A 400 W processor needs the air of three fans to itself. Lead it from the fans to the heat sink.

Datum is the processor's centre on the mainboard's top face, with x to the right seen from the front. The board begins 157 mm ahead. The fans, 40 mm square, are centred at x -30, 14.5 and 59, and their rear faces are 173 mm ahead. They stand from 3.8 mm below the datum to 36.2 mm above it. The sink's fins are 89.9 mm wide, start 46 mm ahead and stand from 14.8 to 36.4 mm up. The sink's base below them is 92 mm wide and starts 62 mm ahead. The socket's frame, 96 mm wide and 8 mm high, starts 49 mm ahead. Memory sockets begin 79 mm ahead, 53.8 mm to either side. The server's cover is 37.2 mm up. The part must come out without tools when the cover is off. Air at 10 to 35 °C. 3,000 a year.

The fans' row is wider than the fins and off to the right, so the left wall runs straight and the right one slants in. The mouth starts 1 mm behind the fans and is 126.6 mm wide inside. Fifty millimetres on it has narrowed to 93.2 mm, which leaves 1.6 mm beside the fins and 5 mm to the memory sockets.

The roof is 36.2 mm up and stops 0.6 mm before the fins, where the cover takes over. The walls run on 39 mm along the fins. From 51 mm ahead their lower edges step up to 8.6 mm, because the socket's frame is wider than the channel.

The duct simply stands on the mainboard, so it lifts out by hand. Some air leaks below its first 15 mm, ahead of the board, and under the rest when it rises to the cover. It will rise: it weighs about 54 g, so some 40 Pa under the roof lifts it, and the fans can build up 900 Pa. With a plain roof that would open a 1 mm slit along some 220 mm of wall. So the roof has three ribs on top, 0.8 mm high, which leave only 0.2 mm before they meet the cover. They run lengthwise, as the cover slides.

I mould it in clear flame-retardant PC, so the board under it stays visible. The walls taper by half a degree a side to leave the mould.

CAD program (FreeCAD, mm):

```python
"""Air duct. Leads the air of three fans into the heat sink.

The origin is the server's: the middle of its front, level with its underside, with y to the rear and z up.
The brief's datum, the processor's centre on the board's top face, is at (-60, 507, 5.6).
"""

import math

import FreeCAD as App
import Part
from FreeCAD import Vector

BOARD_Z, BOARD_T = 4, 1.6
BOARD_TOP = BOARD_Z + BOARD_T
CPU = (-60, 507)
SINK_Z = BOARD_TOP + 11
FIN_L = 92
DUCT_T, DUCT_TOP, DUCT_SIDE, DUCT_MOUTH, DUCT_Y = 2, 41.8, 47.6, 21, (335, 385, 456, 500)  # front, throat, step and rear
RIB_X, RIB_W, RIB_L, RIB_H = (-40, 0, 40), 2, 120, 0.8  # the cover is 1 mm above the roof


def polygon(points, z):
    return Part.makePolygon([Vector(x, y, z) for x, y in points + points[:1]])


def wall(points, top, height, taper):
    """A wall that hangs down from its outline at the top and narrows towards its foot"""
    outline = polygon(points, top)
    foot = outline.makeOffset2D(-height * math.tan(math.radians(taper)), join=2).Wires[0]
    return Part.makeLoft([outline, foot.translated(Vector(0, 0, -height))], True)


front, throat, step, rear = DUCT_Y
left, right, under = CPU[0] - DUCT_SIDE, CPU[0] + DUCT_SIDE, DUCT_TOP - DUCT_T
wall_h = under - BOARD_TOP

roof = Part.Face(polygon([
    (left - DUCT_T / 2, front), (DUCT_MOUTH + 1, front), (right + DUCT_T / 2, throat + 0.3),
    (right + DUCT_T / 2, CPU[1] - FIN_L / 2 - 0.6), (left - DUCT_T / 2, CPU[1] - FIN_L / 2 - 0.6),
], under)).extrude(Vector(0, 0, DUCT_T))
left_wall = wall(
    [(left - DUCT_T / 2, front), (left + DUCT_T / 2, front), (left + DUCT_T / 2, rear), (left - DUCT_T / 2, rear)],
    under, wall_h, 0.5,
)
right_wall = wall(
    [(DUCT_MOUTH - 1, front), (DUCT_MOUTH + 1, front), (right + DUCT_T / 2, throat + 0.3), (right + DUCT_T / 2, rear),
     (right - DUCT_T / 2, rear), (right - DUCT_T / 2, throat - 0.3)],
    under, wall_h, 0.5,
)
socket = Part.makeBox(110, rear - step, SINK_Z - 2.4, Vector(CPU[0] - 110 / 2, step, 0))

ribs = [  # they meet the cover when the air lifts the duct
    Part.makeBox(RIB_W, RIB_L, RIB_H, Vector(CPU[0] + x - RIB_W / 2, front + 2, DUCT_TOP))
    for x in RIB_X
]

duct = roof.multiFuse([left_wall, right_wall] + ribs).cut(socket)  # passes over the processor's socket

result = duct.removeSplitter()
Part.show(result)
```
